- Closes the output side of a right-angle gearhead with an aluminium case, and carries one bearing of its hollow output shaft.
- Datum: the gearhead's mounting face, + into the case. Nothing may stand out past 0.
- The case has a Ø133 recess to +10.5, then a Ø104 H7 bore to about +25. Six M5 threads, 9 deep, lie on Ø118.
- Bearing 40 × 68 × 15 from +12 to +27, with a shim of about 1 mm behind its outer ring to set the gears' backlash.
- Shaft seal 40 × 55 × 7 from +2 to +9.
- The gears push the shaft towards the cover with up to 1.4 kN.
- Grease inside, which must stay in. The cover has to come off again for shimming. 600 a year.

The bearing's position sets the gear mesh, so I turn the Ø103.9 pilot and the Ø68 bearing seat in one set-up from 6061 bar. Aluminium also expands with the case.

The bearing seat runs from 11 to 27 mm, which holds the bearing and its shim. A shoulder with a 51 mm bore separates it from the seal seat and takes the thrust. An Ø82 hub carries the seat past the end of the pilot. The 1.4 kN comes to under 0.25 kN on each of the six M5 screws.

The flange is 10 mm thick, so the screw heads sink 5.5 mm and still have 4.5 mm under them. Its face stays 0.5 mm below the mounting plane. An O-ring in the pilot keeps the grease in. Two extra M5 threads serve to jack it off. The cover's own M5 × 12 screws would lift it only 2 mm there, with the O-ring still in the bore, so use two M5 × 20: they reach 10 mm past the flange and push the 8 mm pilot right out.

The part in build123d (millimetres):

```python
"""Gear cover. z = 0 is its outer face, at +0.5 from the gearhead's mounting face, and + runs into the case; the stations below count from the mounting face."""

from build123d import *

SLIP = 0.03  # under size: pilot or sliding seat
F8 = 0.1  # under size: large pilot in the gearhead
CLEAR = {3: 3.4, 4: 4.5, 5: 5.5, 6: 6.6, 8: 9, 10: 11}  # ISO 273
COUNTERBORE = {3: (6, 3.2), 4: (8, 4.5), 5: (9.5, 5.5), 6: (11, 6.5), 8: (15, 9)}  # across and deep, for ISO 4762 heads
O_DEPTH = 1.5
O_WIDTH = 2.8
OUTPUT_BEARING = (40, 68, 15)  # ISO 15 6008
OUTPUT_SEAL = (40, 55, 7)  # DIN 3760
GEAR_COVER_D, GEAR_COVER_PILOT, GEAR_COVER_CIRCLE, GEAR_COVER, GEAR_COVER_RING = 132, 104, 118, (0.5, 10.5), 14.5
INNER_BEARING_X = 12
SHIM = 1
OUTPUT_HUB_D = 82
INNER_SEAL_X = 2
GEAR_COVER_PILOT_END = 18.5
SEAL_STOP_D = 51
DOWN = (Align.CENTER, Align.CENTER, Align.MAX)


def spaced(angles):
    """A list of angles, or a count of them evenly spaced from +x."""
    return [360 * k / angles for k in range(angles)] if isinstance(angles, int) else angles


def on_circle(d, angles, z=0, down=False):
    """Places on a hole circle."""
    return [Rot(0, 0, a) * Pos(d / 2, 0, z) * Rot(180 * down, 0, 0) for a in spaced(angles)]


def between(count):
    """Evenly spaced angles that straddle the x axis."""
    return [360 * (k + 0.5) / count for k in range(count)]


def half_section(*corners, zero=0):
    """Outline of a turned piece: (diameter, station), with a third size for a chamfer or, if negative, a radius."""
    with BuildSketch(Plane.XZ) as section:
        Polygon(*[(c[0] / 2, c[1] - zero) for c in corners], align=None)
        for d, z, size in [c for c in corners if len(c) == 3]:
            corner = section.vertices().sort_by_distance((d / 2, z - zero, 0))[0]
            if size > 0:
                chamfer(corner, size)
            else:
                fillet(corner, -size)
    return section.sketch


def groove(d, floor, start, width):
    """Corners of a groove, for a half section that runs toward higher stations."""
    return [(d, start), (floor, start), (floor, start + width), (d, start + width)]


def ring_groove(bore, middle, play=SLIP):
    """O-ring groove in a pilot that slips into this bore."""
    return groove(bore - play, bore - 2 * O_DEPTH, middle - O_WIDTH / 2, O_WIDTH)


def drill(places, d, depth):
    with Locations(*places):
        Cylinder(d / 2, depth, align=DOWN, mode=Mode.SUBTRACT)


def counterbore(places, screw, depth):
    drill(places, CLEAR[screw], depth)
    drill(places, *COUNTERBORE[screw])


JACKING_HOLES = on_circle(GEAR_COVER_CIRCLE, between(2), down=True)

face, back, shoulder, hub_end = *GEAR_COVER, INNER_BEARING_X - SHIM, INNER_BEARING_X + OUTPUT_BEARING[2]
seal_floor = INNER_SEAL_X + OUTPUT_SEAL[2]
with BuildPart() as cover:
    revolve(half_section(
        (OUTPUT_SEAL[1], face, 1), (GEAR_COVER_D, face, 0.5), (GEAR_COVER_D, back, 0.5), (GEAR_COVER_PILOT - F8, back),
        *ring_groove(GEAR_COVER_PILOT, GEAR_COVER_RING, F8), (GEAR_COVER_PILOT - F8, GEAR_COVER_PILOT_END, 0.7), (OUTPUT_HUB_D, GEAR_COVER_PILOT_END, -2),
        (OUTPUT_HUB_D, hub_end, 1), (OUTPUT_BEARING[1], hub_end, 0.7), (OUTPUT_BEARING[1], shoulder), (SEAL_STOP_D, shoulder),
        (SEAL_STOP_D, seal_floor), (OUTPUT_SEAL[1], seal_floor), zero=face), Axis.Z)
    counterbore(on_circle(GEAR_COVER_CIRCLE, 6, down=True), 5, back - face)
    drill(JACKING_HOLES, 5, back - face)  # M5: two M5 x 20 screws push it off

result = cover.part
```
